Two vertical steel necks, 48 mm outside, pass through the thin dome of a 400 mm oil tank, 137 mm either side of its axis. This part steadies their lower ends inside the tank. Take the line where the straight wall ends as datum: the dome holds the necks 71 mm above it, and their feet are 25 mm above it. From the datum the wall, 198.5 mm in inside radius, curves inward with a 60.5 mm radius. A 125 N push in any direction, 1,212 mm above the datum, can act on one neck. Oil and air must pass freely between the spaces above and below. We build 3,000 tanks a year, and nothing can be reached inside once they are closed.

A push high on a neck pivots it about the dome, so its foot must be held sideways. I lay a flat strip of 1.5 mm DC01 from wall to wall, 29 mm above the datum. That leaves 4 mm of each neck below it for the weld. The force there is 125 N × 1,141 / 42 = 3.4 kN.

The strip is 76 mm wide. Along its length the metal beside a neck hole carries 3,400 / (27.6 × 1.5) = 82 MPa. For a sideways push, with the ends welded, the bending at the nearer end is 134 N m / 1,444 mm³ = 93 MPa.

Its ends are arcs of 190 mm radius, which is where the curved wall meets the strip's upper face. The 48.4 mm holes leave 0.2 mm all round the necks. A full disc would shut off the dome; the strip leaves both sides open. One laser cut makes it, with no bends.

The part in FreeCAD (millimetres):

```python
"""Bridge. Ties the necks' feet to the wall, so that a push high on a neck doesn't bend the dome.

z = 0 is the strip's underside, 29 mm above the datum where the straight wall ends; BRIDGE_Z and SEAM_Z are heights above the ground.
"""

from math import sqrt
import FreeCAD as App
import Part
from FreeCAD import Vector

M48F = (48, 1.5, 46.5)
TANK_R = 200
TANK_T = 1.5
SEAM_Z = 369
STRAIGHT = 197
KNUCKLE = 62
NECK_Y = 137
BRIDGE_Z, BRIDGE_W = 595, 76
WELD_GAP = 0.2

rise = BRIDGE_Z + TANK_T - SEAM_Z - STRAIGHT
disc = Part.makeCylinder(TANK_R - KNUCKLE + sqrt((KNUCKLE - TANK_T) ** 2 - rise ** 2), TANK_T)
strip = Part.makeBox(BRIDGE_W, 2 * TANK_R, TANK_T, Vector(-BRIDGE_W / 2, -TANK_R, 0))
holes = [
    Part.makeCylinder(M48F[0] / 2 + WELD_GAP, TANK_T + 2, Vector(0, y, -1))
    for y in (-NECK_Y, NECK_Y)
]
bridge = disc.common(strip).cut(holes)

result = bridge
Part.show(result)
```
